Glowing ring round the foot of a home robot's turning column; it shows the robot's state.

- Datum: the column's axis, and the turntable's underside as height 0. Up is positive.
- Light source: an LED strip facing outward, at radius 217 mm, from 0.5 to 5.5 mm high. Single LEDs should not be exposed.
- Support: a cone on the cover above, of radius 219.0 mm at height 7 and 215.2 mm at height 15. It runs on at the same slope to height 17. Four flush screws with 6 mm heads sit in it at height 12.3.
- The ring must hide these screws, and come off upward by hand to reach them.
- Below: a fixed drum with its top at -10 mm and a radius of 230 mm. The ring turns over it by ±150° without touching, and shouldn't stand out past it.
- Load: its own weight and light knocks.
- 20 a year, indoors.

A ring that lifts off by hand needs no screws of its own if it rests on the cone. Its inside therefore has the cone's slope, 9.95 mm in over 21 mm of height, and bears on it from height 7 to 17. That covers the four screws with 2 mm to spare: their heads reach up to height 15.0. If the ring ended there, one formed 0.5 mm too large in radius would sink by 1.1 mm and bare their upper edges. With its top at height 17, such a ring still covers them by 0.9 mm.

It is vacuum formed from cyan PC. PC takes knocks, and the slope that seats the ring also frees it from a simple mould. A moulding tool of this diameter can't pay for itself on 20 rings.

The ring runs from -4 to 17 mm, so it covers the whole LED strip and stays 6 mm above the drum. Its outside radius falls from 227 to 217 mm, inside the drum's 230. With a 2.5 mm wall, the inside stands 2.7 to 5.1 mm away from the strip, which gives the light a little room to spread.

The part in FreeCAD (millimetres):

```python
"""Light ring. z is measured from the floor: the turntable's underside, height 0 in the brief, is at z = 177."""

import math
import FreeCAD as App
import Part
from FreeCAD import Vector

formed_wall = 2.5
light_z, light_top_z, light_r, light_top_r = 173, 194, 227, 217.05  # the top stands 2 mm above the heads of the cover's screws


def cone_body(low, high, wall=0, past=0):
    """A cone through two (radius, z), less wall, and run on by past at both ends."""
    lean = (high[0] - low[0]) / (high[1] - low[1])
    inset = wall * math.hypot(1, lean)
    return Part.makeCone(low[0] - inset - lean * past, high[0] - inset + lean * past, high[1] - low[1] + 2 * past, Vector(0, 0, low[1] - past))


def light_body(wall=0, past=0):
    return cone_body((light_r, light_z), (light_top_r, light_top_z), wall, past)


ring = light_body().cut(light_body(formed_wall, 1))

result = ring
Part.show(result)
```
